In the nose of a small electric cart, two posts hold up the cross beam that carries the dash's shelf and the front roof pillars. Design the post; we need 80 a year.

Datum: the middle of its foot, on the top face of a level frame rail.
- The rail is 40 mm wide and ends 24 mm ahead of the datum.
- The beam's underside is level, 353 mm above the datum. It is 80 mm wide fore and aft, with its middle 130 mm behind the datum.
- A bumper bracket is welded to the post's front, 95 mm up. A 3 mm plate that backs the nose cowl is welded to the same face, from 200 to 295 mm up.
- Loads: 500 N down from the canopy over a hump, and 2 kN rearward at the bracket when the full cart is nudged to a halt.
- Everything here is welded, then painted, and lives in spray.

The beam sits 130 mm behind the foot and 353 mm above it, so a straight post has to lean by about 20°. I mitre both ends at 20° so that they lie flat on the rail and under the beam. No gussets or bent pieces are needed.

The bumper load rules. With both ends taken as hinged, 2,000 N x 95 x 258 / 353 gives 139 N m. A 40 x 40 x 2 section in S355 sees about 40 MPa from that, and the canopy's 500 N hardly counts.

The 40 mm width matches the rail, so their side walls line up. Cut at the slant, the foot is 42.6 mm long and ends 2.7 mm short of the rail's end, which leaves a little room for the weld. The post is 376 mm long on its axis. It is sawn from stock tube and coated with the welded frame.

The model, in build123d:

```python
"""Nose post. The origin is the middle of its foot and Z runs up the post's own axis; in the cart it is tipped 20 degrees about X, its top rearward (+Y), which brings both mitres level."""

from math import acos, cos, radians, sin, tan
from build123d import *

CUT = Mode.SUBTRACT
RAIL = (40, 60, 3)
POST = (40, 40, 2)
BEAM = (80, 40, 2)
RAIL_Z = 215
RAIL_TOP = RAIL_Z + RAIL[1] / 2
SHELF_TOP = 640
BULKHEAD_T = 2
DASH_BEAM_LOW = SHELF_TOP - BULKHEAD_T - BEAM[1]
NOSE_LEAN = 20


def track(points, closed=False):
    """Straights through the corners (u, v), joined by an arc where a corner gives a radius as its third number."""
    return bent([Vector(p[0], p[1], 0) for p in points], [p[2] if len(p) > 2 else 0 for p in points], closed)


def bent(spots, radii, closed=False):
    """A path in space through the spots, rounded at each by its radius."""
    turns = []
    for k, (p, r) in enumerate(zip(spots, radii)):
        if r and (closed or 0 < k < len(spots) - 1):
            a, b = (spots[k - 1] - p).normalized(), (spots[(k + 1) % len(spots)] - p).normalized()
            half = acos(a.dot(b)) / 2
            turns.append((p + a * (r / tan(half)), p + (a + b).normalized() * (r / sin(half) - r), p + b * (r / tan(half))))
        else:
            turns.append((p,))
    path = []
    for k, turn in enumerate(turns):
        if len(turn) == 3:
            path.append(Edge.make_three_point_arc(*turn))
        if closed or k < len(turns) - 1:
            path.append(Edge.make_line(turn[-1], turns[(k + 1) % len(turns)][0]))
    return Wire(path)


def outline(points, plane=Plane.XY):
    return plane * Face(track(points, True))


def inset(points, by):
    """The outline moved inward; its radii shrink or grow with it."""
    spots = [Vector(p[0], p[1], 0) for p in points]
    way = 1 if sum(spots[k - 1].cross(p).Z for k, p in enumerate(spots)) > 0 else -1
    moved = []
    for k, p in enumerate(spots):
        a, b = (p - spots[k - 1]).normalized(), (spots[(k + 1) % len(spots)] - p).normalized()
        q = p + Vector(-a.Y - b.Y, a.X + b.X, 0) * (way * by / (1 + a.dot(b)))
        r = points[k][2] if len(points[k]) > 2 else 0
        moved.append((q.X, q.Y, r and r - by * (1 if a.cross(b).Z * way > 0 else -1)))
    return moved


def rect(u0, u1, v0, v1, r=0):
    return [(u0, v0, r), (u1, v0, r), (u1, v1, r), (u0, v1, r)]


def centred(w, h, r=0):
    return rect(-w / 2, w / 2, -h / 2, h / 2, r)


def prism(shape, start, end, plane=Plane.XY, mode=Mode.ADD):
    """Extrudes an outline or a face between two offsets of its plane."""
    section = outline(shape) if isinstance(shape, list) else shape
    return extrude(plane.offset(min(start, end)) * section, abs(end - start), dir=plane.z_dir, mode=mode)


def rod(d, z0, z1, places=(Location(),), mode=Mode.ADD):
    """A cylinder along the Z of each place."""
    add([place * Solid.make_cylinder(d / 2, z1 - z0, Plane.XY.offset(z0)) for place in places], mode=mode)


def drill(d, places, depth, piece=Location()):
    """A hole down the -Z of each place; piece is where the piece stands among those places."""
    rod(d, -depth, 1, [piece.inverse() * place for place in places], CUT)


def box_tube(w, h, wall, length, mitres=(0, 0)):
    """Hollow section along Z from 0, w along X and h along Y; a mitre leans its end about X."""
    section = centred(w, h, 1.5 * wall)
    prism(outline(section) - outline(inset(section, wall)), -h * bool(mitres[0]), length + h * bool(mitres[1]))
    for z, angle, keep in zip((0, length), mitres, (Keep.TOP, Keep.BOTTOM)):
        if angle:
            split(bisect_by=Plane(Pos(0, 0, z) * Rot(angle, 0, 0)), keep=keep)


def member(section, length, place=Location(), holes=(), mitres=(0, 0)):
    """A length of hollow section with its (diameter, places, depth) holes."""
    with BuildPart() as p:
        box_tube(*section, length, mitres)
        for hole in holes:
            drill(*hole, place)
    return p.part


def make_nose_post():
    return member(POST, (DASH_BEAM_LOW - RAIL_TOP) / cos(radians(NOSE_LEAN)), mitres=(NOSE_LEAN, NOSE_LEAN))


result = make_nose_post(*())
```
